A spring pushes the sliding optics of a microscope objective forward against this piece, which therefore sets the focus distance.

Heights are from the housing's front end, measured rearward.
- Housing: M28.5 x 0.5 inside thread, 4.1 mm deep, open at the front.
- Optics barrel: 26.99 mm land, ending in a square shoulder that must stop at 3.6 deep. Ahead of it is a 25.8 mm nose that passes out through the front and slides 2 mm.
- Force on the stop: up to 5.7 N, nose down.
- The stop must be settable to 0.01 mm from the front, with the nose in place, and then locked.
- It should not stand out of the housing.
- Occasional immersion oil; 15 to 40 C.
- 3,000 a year.

The stop has to move in hundredths of a millimetre, so it is a threaded ring: with a 0.5 mm pitch, 0.01 mm is 7 degrees of turn. Locking lacquer holds the setting.

It is turned from brass and blackened. The 26.1 mm bore clears the nose by 0.15 mm all round and still leaves a 0.45 mm wide annulus for the barrel's shoulder, ample for 5.7 N. The length of 3.4 mm fills most of the thread, which keeps the ring square, and leaves its front 0.2 mm inside the housing.

Only the front face can be reached, so two notches, 1.6 mm wide and 0.8 mm deep, take a tubular spanner that passes over the nose. Both thread ends have 0.35 mm lead-in chamfers.

CAD program (FreeCAD, mm):

```python
"""Stop ring. Z = 0 is its rear face, where the barrel's shoulder stops, 3.6 deep in the housing; Z points forward."""

import FreeCAD as App
import Part
from FreeCAD import Vector

LEAD_IN = 0.35
NOTCH_W, NOTCH_DEPTH = 1.6, 0.8  # for a ring spanner
SLEEVE_D = 33.5
NOSE_D = 25.8
STOP_THREAD, STOP_RING_L = 28.5, 3.4
STOP_PLAY = 0.3


def threaded_outside(d, length):
    rod = Part.makeCylinder(d / 2, length)
    rims = [e for e in rod.Edges if isinstance(e.Curve, Part.Circle)]
    return rod.makeChamfer(LEAD_IN, rims)


STOP_BORE = NOSE_D + STOP_PLAY
blank = threaded_outside(STOP_THREAD, STOP_RING_L).cut(Part.makeCylinder(STOP_BORE / 2, STOP_RING_L))
z = STOP_RING_L

notch = Part.makeBox(SLEEVE_D, NOTCH_W, 2 * NOTCH_DEPTH, Vector(-SLEEVE_D / 2, -NOTCH_W / 2, z - NOTCH_DEPTH))

result = blank.cut(notch)
Part.show(result)
```
